This toothed part joins two stages of a servo's gear train. It turns with a hat-shaped aluminium wheel and drives the next wheel.

Datum: the top face of the hat, z up. The hat's crown is 1.5 mm thick and 9.4 mm across, with a 3.00 mm bore. The driven wheel is hard-anodised aluminium: 48 teeth, module 0.3, 20 degrees, shift -0.4, from z 0.3 to 3.5 mm, centres 9.0 mm. Both turn on a fixed hardened pin of 1.99 mm, onto which the pair is dropped from above. A fixed post ends at z -1.85 mm and carries the pair's weight and thrust; a fixed bush begins at z 3.8 mm.

Stall torque is 0.106 N m, free speed 1,040 rpm. Greased, up to 60 °C, 50,000 a year.

The centres give 12 teeth, shifted out by 0.4 module to avoid undercut. At stall they push with 0.106 / 0.0018 = 59 N on an aluminium wheel, which limits the flank pressure to roughly 850 MPa. That is within reach of 42CrMo4 supplied at 30 HRC, so I need no quench afterwards and the bore stays where the reamer left it.

It is turned from bar, reamed, hobbed and ground on its spigot. The spigot is 3.025 mm, 0.025 mm tight in the hat, and this fit alone carries the torque.

The bore is reamed to 2.01 mm. Pressing takes up to 0.009 mm, which still leaves 0.011 mm on the pin.

The spigot is 1.8 mm long and stands 0.3 mm below the crown, so steel and not aluminium rubs on the post. The 60 degree mouth for the pin lies in that 0.3 mm, clear of the press fit. The teeth are 3.7 mm long and overlap the driven wheel at both ends.

The part in CadQuery (millimetres):

```python
"""Second pinion."""

from math import acos, cos, pi, radians, sin, tan
import cadquery as cq


class Gear:
    def __init__(self, module, teeth, shift, backlash, z, face):
        self.module = module
        self.teeth = teeth
        self.shift = shift
        self.backlash = backlash
        self.z = z  # underside of the teeth
        self.face = face

    @property
    def pitch_d(self):
        return self.module * self.teeth

    @property
    def tip_d(self):
        return self.module * (self.teeth + 2 + 2 * self.shift)

    @property
    def root_d(self):
        return self.module * (self.teeth - 2.5 + 2 * self.shift)


PRESSURE_ANGLE, SHIFT = 20, 0.4
PINION_LASH = 0.01
FINE = 0.3
PINION_2 = Gear(FINE, 12, SHIFT, PINION_LASH, 31.1, 3.7)
BORE_D = 2
SOFT_BORE_D = BORE_D + 0.01  # the second pinion is reamed over size, for what its wheel squeezes the bore
SPIGOT_PRESS = 0.025
LEAD = 0.15
PIN_LEAD = 0.3
MOUTH_ANGLE = 60
MOUTH = 2 * PIN_LEAD * tan(radians(MOUTH_ANGLE / 2))  # a pin's bore is so much wider where the pin enters
SPIGOT_D = 3
HAT_TOP = 1.5
HAT_SPIGOT_OUT = 0.3


def polar(radius, angle):
    return radius * cos(angle), radius * sin(angle)


def gear_outline(gear):
    """Involute teeth, the first on +x."""
    alpha = radians(PRESSURE_ANGLE)
    base, root, tip = gear.pitch_d / 2 * cos(alpha), gear.root_d / 2, gear.tip_d / 2
    middle = (base + tip) / 2
    thickness = gear.module * (pi / 2 + 2 * gear.shift * tan(alpha)) - gear.backlash

    def half(radius):
        roll = acos(base / radius)
        return thickness / gear.pitch_d + tan(alpha) - alpha - tan(roll) + roll

    pitch = 2 * pi / gear.teeth
    outline = cq.Workplane("XY").moveTo(*polar(root, -half(base)))
    for i in range(gear.teeth):
        a = i * pitch
        outline = (
            outline.lineTo(*polar(base, a - half(base)))
            .threePointArc(polar(middle, a - half(middle)), polar(tip, a - half(tip)))
            .threePointArc(polar(tip, a), polar(tip, a + half(tip)))
            .threePointArc(polar(middle, a + half(middle)), polar(base, a + half(base)))
            .lineTo(*polar(root, a + half(base)))
            .threePointArc(polar(root, a + pitch / 2), polar(root, a + pitch - half(base)))
        )
    return outline.close()


SPIGOT_2_L = HAT_TOP + HAT_SPIGOT_OUT
SEAT_D = SPIGOT_D + SPIGOT_PRESS
gear = PINION_2
bore = SOFT_BORE_D

spigot = (
    cq.Workplane("XY")
    .circle(SEAT_D / 2)
    .extrude(-SPIGOT_2_L)
    .faces("<Z")
    .edges()
    .chamfer(LEAD)
)

result = (
    gear_outline(gear)
    .extrude(gear.face)
    .union(spigot)
    .faces("<Z")
    .workplane(origin=(0, 0, -SPIGOT_2_L))
    .cskHole(bore, bore + MOUTH, MOUTH_ANGLE)
)
```
